This is the turning core of a car door lock, turned 45 degrees each way by a key at 1 N m; distances run from the lock's visible face. Its greased bore starts at 6.55 mm, 12.14 mm across, narrowing 0.1 degree a side, with 6.4 mm grooves on both sides that end in ways 5.4 and 4.4 mm wide, 7.2 mm in radius; a return spring's legs stand 4.8 mm apart, their tips 4.4 mm from the axis. It holds a 2.5 mm key, 6.6 mm wide behind a shoulder at 7 mm; seven wafers, 0.8 by 5.6 mm, from 9.2 mm at 1.8 mm pitch, with 1.5 mm springs on alternate sides; a 9.8 by 3.4 mm shutter on a 1 by 8 mm pin; a cap of 15 mm bore; and, at 26 mm, a 1.5 mm lever with a 7.15 mm hole and a 10.7 by 2.55 mm slot, under a size 6 E-clip. We need 100,000 a year.

So many slots and pockets call for a die casting. It is zinc, passivated, and only the E-clip groove is turned. The barrel runs as cast: 12.00 mm at the front, with the bore's 0.1 degree of taper, and two flats that keep the die's seam off the bore.

Wafer slots are 0.9 by 5.7 mm and go right across. Spring pockets open to alternate sides, and a lip of each is staked over its wafer after loading. The keyway is 6.72 mm wide, flared to 7.52 mm at its mouth, and the key's wider part stops on that edge at 7 mm.

A 4.8 mm lug fills the gap between the spring's legs, and a 3.8 mm lug opposite meets the stops. The neck between them is 8.4 mm, which clears the legs' tips. Two ears, 10.4 mm across and 2.4 mm wide, drive the lever. At 1 N m they bear on it with about 50 MPa. The 15.08 mm head grips the cap by 0.08 mm.

The part in FreeCAD (millimetres):

```python
"""Plug."""

import math

import FreeCAD as App
import Part
from FreeCAD import Vector

DRAFT, CORE_DRAFT, FIT_DRAFT = 1, 0.6, 0.1  # the last for keyway and bore, which run as cast
END_PLAY = 0.1
BLADE_W = 8.5
BLADE_T = 2.5
BLADE_L = 37.5
SHOULDER = 18.9
TIP_R = 1
TIP_ANGLE = 35
CUT_FIRST = 19.3
CUT_PITCH = 1.8
CUT_TOP = 3.3
REBATE_X = -1.9
FLUTE_X = 0.6
FLUTE_R = 0.75
REBATE_DEPTH, FLUTE_DEPTH = 0.8, 0.3
CAP_D, CAP_T, CAP_L, CAP_R = 15.8, 0.4, 2.3, 1.2
CAP_BORE, CAP_GRIP = CAP_D - 2 * CAP_T, 0.08  # pressed onto the plug's head
CAP_SLOT = (BLADE_W + 0.6, BLADE_T + 0.4, 0.3)
STAKE_ARC, STAKE_L, STAKE_DEPTH = 14, 0.7, 0.5
FLAP_W = CAP_SLOT[0] + 0.7
EAR_HOLE = 1.05
PIN_L = 8
PIN_Y = 3.1
PIN_BACK = 1.65
PIN_Z = CAP_T + PIN_BACK
NOSE_D, NOSE_L, NOSE_RIB = CAP_BORE + CAP_GRIP, 6.5, 1.1
POCKET_END, POCKET_D, WINDOW_W, WINDOW_H = 5.5, 11.8, 4.9, 3.7
CAVITY_W, CAVITY_H, CAVITY_L, HINGE_TOP = FLAP_W + 0.4, 4, 7, 5.7
EDGE_PLAY, FACE_PLAY, WARD_PLAY, TIP_PLAY = 0.06, 0.09, 0.14, 0.25  # of the blade in the keyway
MOUTH_FLARE, MOUTH_L, WARD_RISE, WARD_RAMP = 0.4, 0.6, 0.3, 0.9
PLUG_D, SEAM_FLAT, BARREL_END, NECK_D = 12, 0.1, 21.6, 8.4
LUG_W = 4.8
STOP_W = 3.8
LUG_R = 6.9
STOP_LUG = 23
LEVER_Z, TAIL_D, TAIL_SPAN, TAIL_EAR = 26, 7, 8.6, 2.4
DRIVE_SPAN = 10.4  # of the ears within the lever
TAIL_R, MARK_D, MARK_DEPTH = 0.3, 2.8, 0.15
KEY_OUT = SHOULDER - CAVITY_L
SLOT_T = 0.9
SLOT_W = 5.7
SPUR_X, SPUR_W, SPUR_TOP = 1.7, 1.2, 4.5
THROW, LIP_T, LIP_W, LIP_Y, LIP_REACH, DENT_L = 1.1, 0.4, 0.6, 3.25, 0.1, 1.15  # with no key, the spur rests on a staked lip
SPRING_Y = 3.65
SPRING_SEAT = -3
SPRING_BORE = 1.7
WAFERS = [(CUT_FIRST + k * CUT_PITCH - KEY_OUT, 180 * (k % 2)) for k in range(1, 8)]  # z, side
CAST_R = 0.4
LEVER_T = 1.5
ECLIP_GROOVE = 6
ECLIP_SEAT, ECLIP_LAND = 0.75, 1.2  # DIN 6799: the groove's width, and the shaft behind it
ECLIP_Z = LEVER_Z + LEVER_T + END_PLAY
TAIL_END = ECLIP_Z + ECLIP_SEAT + ECLIP_LAND

ORIGIN, X, Y, Z = Vector(0, 0, 0), Vector(1, 0, 0), Vector(0, 1, 0), Vector(0, 0, 1)
ALONG_X = App.Rotation(Vector(1, 1, 1), 120)  # width along y, height along z
ALONG_Y = App.Rotation(X, -90)  # width along x, height along z


def tan(degrees):
    return math.tan(math.radians(degrees))


def turned(body, side):
    return body.rotated(ORIGIN, Z, side)


def cylinder(radius, length, z):
    return Part.makeCylinder(radius, length, Vector(0, 0, z))


def polygon(points):
    return Part.Face(Part.makePolygon(points + points[:1]))


def rectangle(width, height, z):
    x, y = width / 2, height / 2
    return Part.makePolygon(
        [Vector(-x, -y, z), Vector(x, -y, z), Vector(x, y, z), Vector(-x, y, z), Vector(-x, -y, z)]
    )


def rounded_rectangle(width, height, radius, y, z):
    dx, dy = width / 2 - radius, height / 2 - radius
    centres = [(dx, dy), (-dx, dy), (-dx, -dy), (dx, -dy)]
    arcs = [
        Part.makeCircle(radius, Vector(cx, y + cy, z), Z, 90 * k, 90 * k + 90)
        for k, (cx, cy) in enumerate(centres)
    ]
    edges = []
    for arc, following in zip(arcs, arcs[1:] + arcs[:1]):
        side = Part.makeLine(arc.valueAt(arc.LastParameter), following.valueAt(following.FirstParameter))
        edges += [arc, side]
    return Part.Wire(edges)


def flared(start, width, height, length, draft):
    """A rectangular core that widens by its draft, away from its start."""
    grow = 2 * length * tan(draft)
    core = Part.makeLoft(
        [rectangle(width, height, 0), rectangle(width + grow, height + grow, length)], True, True
    )
    core.Placement = start
    return core


def lug(width, side, z):
    """A lug of the plug, from z to the lever."""
    length = LEVER_Z - z
    bar = Part.makeBox(PLUG_D, width, length, Vector(0, -width / 2, z))
    return cylinder(LUG_R, length, z).common(turned(bar, side))


def keyway(z, flare, rise=0):
    """The blade's section with its play: a ward runs in each rebate and a rib in each flute."""
    w, h = CUT_TOP + EDGE_PLAY + flare, BLADE_T / 2 + FACE_PLAY + flare
    ward_x = REBATE_X - EDGE_PLAY - flare
    ward_y = BLADE_T / 2 + flare + WARD_PLAY - REBATE_DEPTH + rise
    rib_r = FLUTE_R - WARD_PLAY
    rib_y = BLADE_T / 2 + flare + FLUTE_R - FLUTE_DEPTH
    rib_w = math.sqrt(rib_r**2 - (rib_y - h) ** 2)
    half = [
        (w, -ward_y),
        (w, h),
        (FLUTE_X + rib_w, h),
        (FLUTE_X, rib_y - rib_r),
        (FLUTE_X - rib_w, h),
        (ward_x, h),
        (ward_x, ward_y),
        (-w, ward_y),
    ]
    edges = []
    for s in (1, -1):
        points = [Vector(s * x, s * y, z) for x, y in half]
        edges += Part.makePolygon(points[:3]).Edges
        edges.append(Part.Arc(points[2], points[3], points[4]).toShape())
        edges += Part.makePolygon(points[4:]).Edges
    return Part.Wire(edges)


def key_passage():
    """The shutter's cavity, and the closed keyway that bears on the blade from its shoulder to its point."""
    close, end = CAVITY_L + MOUTH_L + WARD_RAMP, BLADE_L - KEY_OUT + TIP_PLAY
    # The mouth squares the key up first; the wards then rise on a longer ramp
    sections = [
        keyway(CAVITY_L, MOUTH_FLARE, WARD_RISE),
        keyway(CAVITY_L + MOUTH_L, 0, WARD_RISE),
        keyway(close, 0),
        keyway(end, (close - end) * tan(FIT_DRAFT)),
    ]
    room = Part.makeLoft(sections, True, True)
    root = TIP_R + end * tan(TIP_ANGLE)
    point = polygon(
        [Vector(x, -BLADE_T, z) for x, z in ((root, 0), (TIP_R, end), (-TIP_R, end), (-root, 0))]
    ).extrude(Vector(0, 2 * BLADE_T, 0))
    room = room.common(point)

    grow = CAVITY_L * tan(CORE_DRAFT)
    cavity_y = (WINDOW_H - CAVITY_H) / 2
    back = rounded_rectangle(CAVITY_W, CAVITY_H, CAST_R, cavity_y, CAVITY_L)
    front = rounded_rectangle(CAVITY_W + 2 * grow, CAVITY_H + 2 * grow, CAST_R + grow, cavity_y, 0)
    cavity = Part.makeLoft([front, back], True, True)
    window = Part.makeBox(WINDOW_W, HINGE_TOP, CAP_L, Vector(-WINDOW_W / 2, 0, 0))

    # The pin's slot is open to the front
    x, r = -PIN_L / 2 - 0.1, EAR_HOLE / 2
    left, right = Vector(x, PIN_Y - r, PIN_Z), Vector(x, PIN_Y + r, PIN_Z)
    slot = [Part.Arc(left, Vector(x, PIN_Y, PIN_Z + r), right).toShape()]
    slot += Part.makePolygon([right, Vector(x, PIN_Y + r, 0), Vector(x, PIN_Y - r, 0), left]).Edges
    pin = Part.Face(Part.Wire(slot)).extrude(Vector(-2 * x, 0, 0))
    return room.multiFuse([cavity, window, pin])


def stake(arc, thick):
    """An arc of the cap's rim, leaning inward."""
    root, tip = CAP_BORE / 2, CAP_BORE / 2 - STAKE_DEPTH
    dent = polygon(
        [
            Vector(0, root, CAP_L - STAKE_L),
            Vector(0, root + thick, CAP_L - STAKE_L),
            Vector(0, tip + thick, CAP_L),
            Vector(0, tip, CAP_L),
        ]
    ).revolve(ORIGIN, Z, arc)
    return turned(dent, -arc / 2)


def head_window():
    """The window above the shutter, with a notch for the cap's stake; its twin lies below."""
    start = App.Placement(Vector(0, WINDOW_H / 2, (CAP_L + POCKET_END) / 2), ALONG_Y)
    window = flared(start, WINDOW_W - 0.2, POCKET_END - CAP_L, CAP_D / 2, DRAFT)
    return window.fuse(stake(STAKE_ARC + 2, 4 * STAKE_DEPTH))


def spring_pocket(z, side):
    """For spring and spur, open to the side that they are loaded from; its front lip is then staked over the spur."""
    seat = Vector(SPRING_SEAT, 0, 0)
    bore = Part.makeCone(SPRING_BORE / 2, SPRING_BORE / 2 + PLUG_D * tan(CORE_DRAFT), PLUG_D, seat, X)
    spur = flared(
        App.Placement(seat, ALONG_X),
        2 * (SPUR_TOP + 0.1 - SPRING_Y), SLOT_T + 0.1, PLUG_D, CORE_DRAFT,
    )
    corner = Vector(SPUR_X + SPUR_W + THROW, LIP_Y - SPRING_Y - LIP_W / 2, -LIP_REACH - DENT_L)
    dent = Part.makeBox(SPRING_BORE, LIP_W, DENT_L, corner)
    lip = Part.makeBox(LIP_T, LIP_W, DENT_L, corner)
    pocket = spur.fuse(bore).fuse(dent).cut(lip)
    return turned(pocket.translated(Vector(0, SPRING_Y, z)), side)


rear = PLUG_D / 2 - (BARREL_END - NOSE_L) * tan(FIT_DRAFT)  # the barrel tapers with the bore
nose_r = CAP_R - CAP_T + 0.1
nose_start = Vector(NOSE_D / 2 - nose_r, 0, CAP_T)
nose_middle = Vector(
    NOSE_D / 2 - nose_r + nose_r * math.sqrt(0.5), 0, CAP_T + nose_r - nose_r * math.sqrt(0.5)
)
nose_end = Vector(NOSE_D / 2, 0, CAP_T + nose_r)
profile = [
    Part.makeLine(Vector(0, 0, CAP_T), nose_start),
    Part.Arc(nose_start, nose_middle, nose_end).toShape(),
]
profile += Part.makePolygon(
    [
        nose_end,
        Vector(NOSE_D / 2, 0, NOSE_L - 0.05),
        Vector(PLUG_D / 2, 0, NOSE_L),
        Vector(rear, 0, BARREL_END - 0.05),
        Vector(NECK_D / 2, 0, BARREL_END),
        Vector(NECK_D / 2, 0, LEVER_Z),
        Vector(TAIL_D / 2, 0, LEVER_Z),
        Vector(TAIL_D / 2, 0, TAIL_END),
        Vector(0, 0, TAIL_END),
        Vector(0, 0, CAP_T),
    ]
).Edges
plug = Part.Face(Part.Wire(profile)).revolve(ORIGIN, Z, 360)

# The barrel runs as cast; two flats keep the die's seam off the bore
flat = Part.makeBox(PLUG_D, 1, BARREL_END, Vector(-PLUG_D / 2, PLUG_D / 2 - SEAM_FLAT, NOSE_L))
for side in (0, 180):
    plug = plug.cut(turned(flat, side))

# The drive lug lies between the spring's legs; both lugs go in through the wafer grooves
for width, side, z in ((LUG_W, 0, BARREL_END - 0.1), (STOP_W, 180, STOP_LUG)):
    plug = plug.fuse(lug(width, side, z))

# Two ears on the tail drive the lever
for span, length in ((DRIVE_SPAN, LEVER_T - 0.1), (TAIL_SPAN, TAIL_END - LEVER_Z)):
    bar = Part.makeBox(PLUG_D, TAIL_EAR, length, Vector(-PLUG_D / 2, -TAIL_EAR / 2, LEVER_Z))
    plug = plug.fuse(cylinder(span / 2, length, LEVER_Z).common(bar))
plug = plug.removeSplitter()
plug = plug.makeFillet(TAIL_R, [e for e in plug.Edges if e.CenterOfMass.z > TAIL_END - 0.001])
plug = plug.cut(cylinder(MARK_D / 2, MARK_DEPTH, TAIL_END - MARK_DEPTH))
groove = cylinder(PLUG_D / 2, ECLIP_SEAT, ECLIP_Z).cut(cylinder(ECLIP_GROOVE / 2, ECLIP_SEAT, ECLIP_Z))
plug = plug.cut(groove)

# Four pockets and four windows between the ribs of the head
middle = (CAP_L + POCKET_END) / 2
pocket_start = App.Placement(
    Vector(WINDOW_W / 2 + NOSE_RIB, (WINDOW_H + 2 * NOSE_RIB + CAP_D / 2) / 2, middle), ALONG_X
)
pockets = flared(pocket_start, CAP_D / 2, POCKET_END - CAP_L - 0.1, CAP_D / 2, DRAFT)
pockets = pockets.cut(cylinder(POCKET_D / 2, NOSE_L, 0))
pockets = pockets.fuse(pockets.mirror(ORIGIN, Y))
pockets = pockets.fuse(pockets.mirror(ORIGIN, X))
plug = plug.cut(pockets)
plug = plug.cut(
    Part.makeBox(CAP_D, WINDOW_H, POCKET_END - CAP_L, Vector(-CAP_D / 2, -WINDOW_H / 2, CAP_L))
)
for side in (0, 180):
    plug = plug.cut(turned(head_window(), side))
plug = plug.cut(key_passage())

# Wafer slots
for z, _ in WAFERS:
    slot = flared(App.Placement(Vector(0, 0, z), ALONG_X), SLOT_W, SLOT_T, PLUG_D, CORE_DRAFT)
    plug = plug.cut(slot.fuse(turned(slot, 180)))
for z, side in WAFERS:
    plug = plug.cut(spring_pocket(z, side))

result = plug.removeSplitter()
Part.show(result)
```
